Each plane has two wooden handles, and each is pulled down on the body by a threaded rod with one of these nuts at its top. That makes 40,000 a year.

In both handles the nut goes down an 11.5 mm bore and rests on a flat wooden floor with a 7 mm hole in it. The floor lies 15 to 16 mm below the handle's surface. The M6 rod stands 8 mm above the floor when the nut is home. The user tightens the nut from above with an ordinary screwdriver, again whenever the wood has shrunk, to a pull of about 1,000 N. The palm rests on its top, so nothing sharp may stand out. Hands and workshop are damp.

The nut has to fill a deep bore and press on soft material, so I make it a plain cylinder 11 mm across, as large as the 11.5 mm bore allows with some play. On the wood round the 7 mm hole it bears with 56 mm², so 1,000 N gives 18 MPa.

A length of 16 mm brings its top level with the surface of one handle and about 1 mm proud of the other. The top has a 0.8 mm dome for the palm.

The thread is blind, so no hole shows. It is 9.5 mm deep for the 8 mm of rod, which leaves 1.5 mm to retighten as the wood shrinks. The drill's point ends nearly 2 mm below the screwdriver slot, which is 1.2 mm wide and 1.6 mm deep.

Brass doesn't rust under a damp hand and cuts freely. The nut is turned, domed and tapped from bar, then slotted with a saw and tumbled to take off the burrs.

The part in OpenSCAD (millimetres):

```openscad
// Barrel nut.

$fn = 96;

M4 = 4;
M5 = 5;
M6 = 6;
M8 = 8;
PITCH = [[M4, 0.7], [M5, 0.8], [M6, 1], [M8, 0.75]];
DRIVER_SLOT = 1.2;
DRIVER_DEPTH = 1.6;
BARREL_D = 11;
BARREL_DOME = 0.8;
BARREL_L = 16;
ROD_IN = 8;
BARREL_TAP = [M6, ROD_IN + 1.5];

// A round head with a spherical top.
module domed(d, base, band, rise) {
    top = base + band + rise;
    radius = (pow(d / 2, 2) + pow(rise, 2)) / (2 * rise);
    half = asin(d / 2 / radius) / 2;
    steps = 24;
    rotate_extrude()
        polygon(concat(
            [[0, base], [d / 2, base], [d / 2, base + band]],
            [for (i = [1 : steps])
                let (a = 2 * half * (1 - i / steps))
                [radius * sin(a), top - radius + radius * cos(a)]]
        ));
}

module driver_slot(top, depth = DRIVER_DEPTH) {
    translate([0, 0, top])
        cube([30, DRIVER_SLOT, 2 * depth], center = true);
}

function drilled_depth(d, depth) = depth + 1.6 * lookup(d, PITCH);

// A blind tapped hole, with its tap drill's run-on and point.
module tapped(d, depth) {
    core = (d - lookup(d, PITCH)) / 2;
    end = drilled_depth(d, depth);
    rotate_extrude()
        polygon([
            [0, -2],
            [d / 2, -2],
            [d / 2, depth],
            [core, depth],
            [core, end],
            [0, end + core * tan(31)],
        ]);
}

module nut() {
    difference() {
        domed(BARREL_D, 0, BARREL_L - BARREL_DOME, BARREL_DOME);
        tapped(BARREL_TAP[0], BARREL_TAP[1]);
        driver_slot(BARREL_L);
    }
}

nut();
```
